- Turns with the upright shaft of a wrist gimbal and drives an angle sensor behind it.
- Shaft: 4.94 mm, with a flat 2 mm from its axis over the top 5 mm. With the wrist straight the flat faces left, seen from behind.
- Datum: the shaft's axis at its top end. The hoop's crown lies 5.5 mm below.
- Sensor pinion: 24 teeth, module 0.5, 20° pressure angle, axis 35 mm behind. Its teeth lie from 0 to 4 mm below the datum, and its hub, 10 mm in diameter, lies under them.
- Motion: 25° to each side of straight.
- The sensor has 300° of travel and should use more than half of it.
- Only the sensor's drag is carried; the travel is stopped elsewhere.
- It must come off without pulling the shaft. A key can reach it from the side.
- Dry, indoors; 12 a year.

With a 24-tooth pinion at 35 mm, the gear needs 116 teeth: 0.5 x (116 + 24) / 2 = 35. The 50° swing then turns the sensor 50 x 116 / 24 = 242° of its 300°.

Only the rear teeth ever meet the pinion, so the blank keeps 36° to each side of the middle. That is 11°, over three teeth, beyond the travel. The front is cut off 6 mm ahead of the shaft's axis.

Black acetal runs dry against a metal pinion, and the torque is tiny. The plate is 5 mm thick, which covers the pinion's 4 mm and the whole flat, and leaves 0.5 mm over the hoop. That thickness also gives room for an M3 set screw through the side onto the flat, so the sector lifts off by hand once the screw is loosened. The lowest 1 mm passes the pinion's hub: the teeth's tips lie 29.5 mm from the shaft's axis, which leaves 35 - 29.5 - 5 = 0.5 mm. The bore is 5 mm with a lead-in below. The outline is milled, then the teeth are hobbed.

The model, in CadQuery:

```python
"""Yaw sector. Z = 0 is its underside, 5 mm below the brief's datum; the sensor lies toward -X, and +Y is left, seen from behind."""

import math
import cadquery as cq

EDGE = 0.3  # lead-in chamfers
MODULE, BACKLASH, PRESSURE_ANGLE = 0.5, 0.06, 20
SECTOR_TEETH = 116


def polar(r, angle):
    return (r * math.cos(math.radians(angle)), r * math.sin(math.radians(angle)))


YAW_BORE = 5
SECTOR_THICK = 5
SECTOR_SPAN = 36
SECTOR_FRONT = (6, 15)


def gear_outline(teeth, module=MODULE):
    """Involute teeth; the first points along +X."""
    pitch_r, angle = module * teeth / 2, math.radians(PRESSURE_ANGLE)
    base_r, root_r, tip_r = pitch_r * math.cos(angle), pitch_r - 1.25 * module, pitch_r + module

    def half(r):
        roll = math.acos(min(1, base_r / r))
        return math.degrees((math.pi * module / 2 - BACKLASH) / (2 * pitch_r) + math.tan(angle) - angle - math.tan(roll) + roll)

    radii, step = (max(root_r, base_r), pitch_r + 0.1 * module, tip_r), 360 / teeth
    outline = cq.Workplane("XY").moveTo(*polar(root_r, -half(root_r)))
    for k in range(teeth):
        up = [polar(r, k * step - half(r)) for r in radii]
        down = [polar(r, k * step + half(r)) for r in radii[::-1]]
        if k > 0:
            outline = outline.lineTo(*polar(root_r, k * step - half(root_r)))
        if base_r > root_r:
            outline = outline.lineTo(*up[0])
        outline = outline.threePointArc(up[1], up[2]).lineTo(*down[0]).threePointArc(down[1], down[2])
        if base_r > root_r:
            outline = outline.lineTo(*polar(root_r, k * step + half(root_r)))
    return outline.close()


def sector_blank():
    """The sector's front and sides; the sides run on past the teeth."""
    tip_r = MODULE * (SECTOR_TEETH / 2 + 1)
    x, y = SECTOR_FRONT
    rim_x, rim_y = polar(tip_r, 180 - SECTOR_SPAN)
    back_x, back_y = x + 1.25 * (rim_x - x), y + 1.25 * (rim_y - y)
    return (
        cq.Workplane("XY")
        .polyline([(back_x, -back_y), (x, -y), (x, y), (back_x, back_y)])
        .close()
        .extrude(SECTOR_THICK)
        .edges("|Z and >X")
        .fillet(2)
    )


SECTOR_SIDE = SECTOR_FRONT[1] + 1  # the set screw's hole starts at this y, just outside the sector

sector = (
    gear_outline(SECTOR_TEETH)
    .extrude(SECTOR_THICK)
    .intersect(sector_blank())
    .faces("<Z")
    .workplane(origin=(0, 0, 0))
    .cskHole(YAW_BORE, YAW_BORE + 2 * EDGE, 90)
)

set_screw_hole = (
    cq.Workplane("XZ", origin=(0, SECTOR_SIDE, SECTOR_THICK / 2))
    .circle(3 / 2)
    .extrude(SECTOR_SIDE)
)

result = sector.cut(set_screw_hole)
```
